- Closes the cable hollow in the underside of a robot arm's base, and can be removed to reach the wiring.
- Datum: the base's centre and its flat mounting face, which stands on a steel stand. Nothing may touch the stand.
- The base has a recess 4.1 mm deep: a Ø116 circle joined by a tongue 38 wide that ends 79 from the centre, with 6.5 corner radii.
- A rubber gasket lies on the recess floor, 1 thick when free and 0.8 thick when squeezed.
- Four M3 threads in that floor, on Ø105, at 45° to the tongue and every 90° from there.
- Load: the gasket's squeeze only. Dust and splashes, IP54.
- 300 a year.

The recess leaves 4.1 − 0.8 = 3.3 mm for the cover and its screw heads, so the rim is a flat 3 mm with flush screws. I use 8 mm 5052-H32 plate, milled down to 3 mm over the gasket and under the screws. Its outer face ends 0.3 mm short of the stand.

The countersinks are 1.9 mm deep and leave 1.1 mm of straight hole under the heads. A 2 mm rim would leave almost a knife edge. Each is 7.1 mm wide, so an M3 head sinks about 0.2 mm below the surface.

The outline follows the recess 0.4 mm inside it: Ø115.2, with a tongue 37.2 wide. That lets the plate drop into the machined pocket without fitting. Laser cutting gives the outline with no tool to pay for at 300 a year; the rim is then milled, and the four holes are drilled and countersunk in a jig. A plate of 3 mm throughout wouldn't seal reliably at the tongue's end, which lies 41 mm beyond the line of the two nearest screws. To squeeze the 37 × 4.6 mm strip of gasket there by 0.2 mm takes about 1 MPa, or 170 N, and that would bend the tongue by about 0.6 mm; so it would bow away and most of the squeeze would be lost. The round part would be no better: the same pressure on its 9 mm wide ring of gasket would bow the plate by about 0.4 mm midway between screws, which stand 74 mm apart. Two more screws on the tongue would leave the round part as it is, and have no room: the floor under the gasket is only about 5 mm wide there, and a countersink 7.1 mm. So inside the gasket's opening the plate keeps its full 8 mm, as a pad of Ø92 with a tongue 25 wide that ends 72 from the centre. This makes the tongue about 15 times as stiff and the round part about 17 times, so the same loads bend them by about 0.04 and 0.02 mm. The gasket along the tongue's sides and the bend of the rim itself add a few hundredths. Even at 0.1 mm in all, the gasket keeps 0.2 / (0.2 + 0.1), or two thirds, of its squeeze, enough against dust and splashes. The pad stands at least 1.3 mm clear of the hollow's cast walls, and its top, 8.3 mm inside the mounting face, is 1.2 mm short of the cable socket. It adds 0.1 kg, on the one link that stands still. Turn the screws only until the plate lies 0.3 mm inside the mounting face, and secure them with thread locker.

CAD program (FreeCAD, mm):

```python
"""Base cover. z = 0 is its outer face, 0.3 mm inside the base's mounting face; +z points into the base, and the tongue toward -y.
The pad inside the gasket's opening keeps the tongue and the rim from bowing away from the gasket."""

import math

import FreeCAD as App
import Part
from FreeCAD import Vector

CLEAR = {2: 2.4, 2.5: 2.9, 3: 3.4, 4: 4.5, 5: 5.5, 6: 6.6, 8: 9}
COVER_D, COVER_T, COVER_GAP, COVER_TONGUE, COVER_CIRCLE = 116, 3, 0.4, (38, 79), 105
COVER_SCREWS = (45, 135, 225, 315)
PAD_D, PAD_T, PAD_TONGUE = 92, 5, (25, 72)  # clear of the hollow's cast walls and of the cable socket


def polar(radius, angle):
    return radius * math.cos(math.radians(angle)), radius * math.sin(math.radians(angle))


def circle_of(diameter, angles, z=0):
    return [Vector(*polar(diameter / 2, angle), z) for angle in angles]


def tongued_disc(radius, width, end, corner, z=0):
    """Face of a disc with a tongue of the given width that reaches y = -end and has rounded corners."""
    x, y = width / 2, -math.sqrt(radius ** 2 - (width / 2) ** 2)
    bend = corner * (1 - math.sqrt(0.5))
    right, left = Vector(x, y, z), Vector(-x, y, z)
    left_side, left_end = Vector(-x, corner - end, z), Vector(corner - x, -end, z)
    right_end, right_side = Vector(x - corner, -end, z), Vector(x, corner - end, z)
    curves = [
        Part.Arc(right, Vector(0, radius, z), left),
        Part.LineSegment(left, left_side),
        Part.Arc(left_side, Vector(bend - x, bend - end, z), left_end),
        Part.LineSegment(left_end, right_end),
        Part.Arc(right_end, Vector(x - bend, bend - end, z), right_side),
        Part.LineSegment(right_side, right),
    ]
    return Part.Face(Part.Wire([curve.toShape() for curve in curves]))


def countersink(shape, places, m, depth):
    """Screw holes along +z, sunk from z = 0."""
    wide = 2.24 * m + 0.4
    sink = (wide - CLEAR[m]) / 2
    tool = Part.makeCone(wide / 2 + 1, CLEAR[m] / 2, sink + 1, Vector(0, 0, -1))
    tool = tool.fuse(Part.makeCylinder(CLEAR[m] / 2, depth + 1 - sink, Vector(0, 0, sink)))
    for place in places:
        shape = shape.cut(tool.translated(place))
    return shape


def cover_outline(gap=0):
    return tongued_disc(COVER_D / 2 - gap, COVER_TONGUE[0] - 2 * gap, COVER_TONGUE[1] - gap, 6.5 - gap)


def stiffening_pad():
    """What the milling of the rim leaves standing; a 6 mm cutter rounds its two inner corners."""
    pad = tongued_disc(PAD_D / 2, PAD_TONGUE[0], PAD_TONGUE[1], 4, COVER_T).extrude(Vector(0, 0, PAD_T))
    inner = [
        e for e in pad.Edges
        if e.BoundBox.ZLength > PAD_T / 2 and -PAD_D / 2 < e.CenterOfMass.y < -1
    ]
    return pad.makeFillet(3, inner)


piece = cover_outline(COVER_GAP).extrude(Vector(0, 0, COVER_T))
piece = piece.fuse(stiffening_pad()).removeSplitter()
piece = countersink(piece, circle_of(COVER_CIRCLE, COVER_SCREWS), 3, COVER_T)

result = piece
Part.show(result)
```
